This arm carries a robot vacuum's left drive wheel, motor and gears. Datum: the axle at the arm's wheel-side face; x aft, y up, z away from the wheel. The wheel, 70 mm across, fills z −1 to −19 and is hollow out to radius 28 as far as z −12. Its 6 mm axle runs in two 6 × 13 × 5 bearings. Shafts stand 18, 36, 48 and 60 mm from the axle on a line rising 11.5 degrees forward: pins of 3, 2 and 2 mm, then the motor, 24.4 across, with M3 holes 17 apart. The arm swings 26 degrees on a 4 mm pin at (−58, −6.5), between walls at z −39.5 and 20.5. A spring pulls 12 N aft at (−56, 29.3), z 8.5. Near full drop the arm presses a switch at z −8, beside the spring. The wheel brings 15 N and 0.6 N·m. A lid closes the outer side against hair. 100,000 a year.

Gear centres must hold while 0.6 N·m reacts through the wall, so the arm is moulded in glass-filled nylon. It is an open case 15.5 mm deep, with a 2 mm floor and 1.7 mm walls round the whole train.

A boss 11 mm long reaches into the hollow wheel. The bearing at its end lies from z −11 to −6, under the wheel's middle at −10, so the 15 N hardly tips the axle. The second bearing sits at the case's floor.

The pivot sleeve runs inward to z −39.2, which leaves 0.3 mm to the housing's wall. It bears on the pin only along its last 4 mm; the rest is relieved. With the lid's bearing on the other side, the arm is held over a wide base and does not twist.

A horn above the case carries a 4 mm peg for the spring. On its other face a finger reaches to z −10.5 and works the switch. Pin holes are open to the back, so pins can be pressed flush against an anvil.

The model, in FreeCAD:

```python
"""Left arm."""

import FreeCAD as App
import Part
from FreeCAD import Vector
from math import acos, atan2, cos, degrees, hypot, radians, sin, tan

WALL, THIN = 2.5, 2.0
DRAFT = 1.0
DEEP = 0.6
THIN_COVE = 1.0
PLAY = 0.2
PRESS, LAND = 0.02, 2.9  # a press fit's interference on the radius, and its straight length
LEAD = 0.3  # lead-in chamfer of bores and pins
PILOT_2 = 0.85
SIDES = (1, -1)
FINE, COARSE = (0.5, 12, 36, 0.3), (0.8, 12, 33, 0.3)
WHEEL_W = 18
TRACK = 232
ARM_X = TRACK / 2 + WHEEL_W / 2 + 1
ARM_SLOPE = 11.5
ARM_DEPTH = 15.5
PIVOT, HORN = (-58, -6.5), (-56, 29.3)
ARM_LUGS = [(17.4, 0), (-6, 19), (-24, -15.8)]
HOUSING_IN = 84.5
DROP_SWITCH_X = 118
MOTOR_HOLES = 8.5
Z = Vector(0, 0, 1)


def polar(r, angle):
    return r * cos(radians(angle)), r * sin(radians(angle))


def lean(height, draft=DEEP):
    return height * tan(radians(draft))


def line(*points):
    """A wire through points (x, z) of the XZ plane."""
    return Part.makePolygon([Vector(x, 0, z) for x, z in points])


def arc(x, z, r, start, end):
    """An arc in the XZ plane, round (x, z)."""
    points = [polar(r, angle) for angle in (start, (start + end) / 2, end)]
    return Part.Arc(*[Vector(x + u, 0, z + v) for u, v in points]).toShape()


def hull(circles, side):
    """A solid stretched anticlockwise round circles (x, y, r). Its side is a wire in the XZ plane, with x counted outwards from the circles."""
    following = circles[1:] + circles[:1]
    ways = [degrees(atan2(b[1] - a[1], b[0] - a[0]) - acos((a[2] - b[2]) / hypot(b[0] - a[0], b[1] - a[1]))) for a, b in zip(circles, following)]
    faces = []
    for (x, y, r), (next_x, next_y, next_r), start, end in zip(circles, following, ways[-1:] + ways, ways):
        centre, turn = Vector(x, y, 0), (end - start) % 360
        edge = side.translated(Vector(r, 0, 0)).rotated(Vector(0, 0, 0), Z, start).translated(centre)
        faces += edge.revolve(centre, Z, turn).Faces
        u, v = polar(next_r - r, end)
        faces += edge.rotated(centre, Z, turn).extrude(Vector(next_x - x + u, next_y - y + v, 0)).Faces
    levels = [v.Z for v in side.Vertexes]
    caps = []
    for level in (min(levels), max(levels)):
        rim = [e for f in faces for e in f.Edges if all(abs(v.Z - level) < 1e-6 for v in e.Vertexes)]
        caps.append(Part.Face(Part.Wire(rim)))
    return Part.makeSolid(Part.makeShell(faces + caps))


def turned(*profile, at=(0, 0)):
    """A profile of (r, z), revolved about z."""
    return Part.Face(line(*profile, profile[0])).revolve(Vector(0, 0, 0), Z, 360).translated(Vector(*at, 0))


def peg(r, start, end, at=(0, 0), draft=0):
    """A round peg or hole from start to end, narrowing by the draft."""
    height, base = abs(end - start), Vector(*at, start)
    way = Z if end > start else -Z
    if draft:
        return Part.makeCone(r, r - lean(height, draft), height, base, way)
    return Part.makeCylinder(r, height, base, way)


def rooted(r, end, at=(0, 0), draft=DEEP):
    """A round boss that hangs from z = 0 to end, with a fillet round its root."""
    root = arc(r - lean(THIN_COVE, draft) + THIN_COVE / cos(radians(draft)), -THIN_COVE, THIN_COVE, 90, 180 - draft)
    top, foot = [v.Point for v in root.Vertexes]
    rest = line((foot.x, foot.z), (r - lean(-end, draft), end), (0, end), (0, 0), (top.x, top.z))
    face = Part.Face(Part.Wire([root] + rest.Edges))
    return face.revolve(Vector(0, 0, 0), Z, 360).translated(Vector(*at, 0))


def pilot(r, mouth, end, at=(0, 0), lead=LEAD):
    """A drafted hole with a lead-in chamfer at its mouth."""
    way = 1 if end > mouth else -1
    return turned((0, mouth), (r + lead, mouth), (r, mouth + way * lead), (r - lean(abs(end - mouth) - lead), end), (0, end), at=at)


def bore(r, mouth, end, at=(0, 0)):
    """A straight hole with a lead-in chamfer at its mouth."""
    step = LEAD if end > mouth else -LEAD
    return turned((0, mouth), (r + LEAD, mouth), (r, mouth + step), (r, end), (0, end), at=at)


def seat(r, mouth, end, at=(0, 0)):
    """A bore that grips on a straight land at its end, and is drafted from there to a lead-in at its mouth."""
    way = 1 if end > mouth else -1
    land = end - way * LAND
    wide = r + lean(abs(land - mouth), DRAFT)
    return turned((0, mouth), (wide + LEAD, mouth), (wide, mouth + way * LEAD), (r, land), (r, end), (0, end), at=at)


def centres(pair):
    return pair[0] * (pair[1] + pair[2]) / 2


WHEEL_TRAIN = (FINE, FINE, COARSE, COARSE)
WHEEL_SHAFTS = [polar(sum(map(centres, WHEEL_TRAIN[k:])), 180 - ARM_SLOPE) for k in range(len(WHEEL_TRAIN) + 1)]


def gear_case(circles, lugs, depth, cove):
    """An open case from z = 0 up, with its screw lugs."""
    foot = arc(-1.7 - lean(depth - THIN - cove) - cove / cos(radians(DEEP)), THIN + cove, cove, -DEEP, -90)
    start = foot.Vertexes[0].Point
    room = hull(circles, Part.Wire(line((-1.7, depth), (start.x, start.z)).Edges + [foot]))
    case = hull(circles, line((0, 0), (-lean(depth), depth)))
    case = case.multiFuse([peg(2.6, 0, depth, at, DEEP) for at in lugs]).removeSplitter()
    return case.cut([room] + [pilot(PILOT_2, depth, 0, at) for at in lugs]).removeSplitter()


def motor_holes(at, way, boss, holes, screw, z0, z1):
    """A pilot for the motor's boss, and two screw holes across the train."""
    pegs = [peg(boss + 0.05, z0, z1, at)]
    for s in SIDES:
        u, v = polar(holes, way + s * 90)
        pegs.append(peg(screw / 2 + 0.15, z0, z1, (at[0] + u, at[1] + v)))
    return pegs


ARM_CIRCLES = [(0, 0, 16.2), (*WHEEL_SHAFTS[3], 16.2), (*WHEEL_SHAFTS[0], 13.4), (*PIVOT, 5.8)]
ARM_PINS = list(zip(WHEEL_SHAFTS[1:4], (2, 2, 3), (2.6, 6.1, 2.6)))  # place, pin, the cluster's low end

HEADS = {"M3": (5.6, 2.4)}

tip = HOUSING_IN + THIN + 0.3 - ARM_X
arm = gear_case(ARM_CIRCLES, ARM_LUGS, ARM_DEPTH, THIN_COVE)

# Bearing boss with two 686 seats, pivot sleeve, pin bosses
arm = arm.multiFuse([
    rooted(8.6, -11, draft=DRAFT),
    rooted(4.4, tip, PIVOT),
    *[peg(pin / 2 + 1.3, THIN, low - PLAY, at) for at, pin, low in ARM_PINS],
]).removeSplitter()
arm = arm.cut([seat(6.5 - PRESS, THIN, -3), peg(5.6, -3, -6, draft=DRAFT), seat(6.5 - PRESS, -11, -6)])
arm = arm.cut([
    turned((0, THIN), (2.8, THIN), (2.35, tip + 4.5), (2.08, tip + 4), (2.08, tip), (0, tip), at=PIVOT),
    *[bore(pin / 2 - PRESS, low - PLAY, 0, at) for at, pin, low in ARM_PINS],
])  # the pins go in against an anvil, flush with the back
arm = arm.cut(motor_holes(WHEEL_SHAFTS[0], -ARM_SLOPE, 3.2, MOTOR_HOLES, 3, 0, THIN))
arm = arm.cut(motor_holes(WHEEL_SHAFTS[0], -ARM_SLOPE, 3.2, MOTOR_HOLES, HEADS["M3"][0], THIN, THIN + THIN_COVE))  # flat seats for the screws' heads

# The horn carries the spring's peg and the finger for the drop switch
horn = hull([(*HORN, 4), (HORN[0], HORN[1] - 9, 5.5)], line((0, 0), (0, WALL)))
horn = horn.cut(hull(ARM_CIRCLES, line((-0.8, 0), (-0.8, WALL))))
arm = arm.multiFuse([
    horn,
    peg(2, WALL, ARM_DEPTH, HORN, DEEP),
    peg(2, 0, DROP_SWITCH_X - 2.5 - ARM_X, HORN, DEEP),
]).removeSplitter()

result = arm
Part.show(result)
```
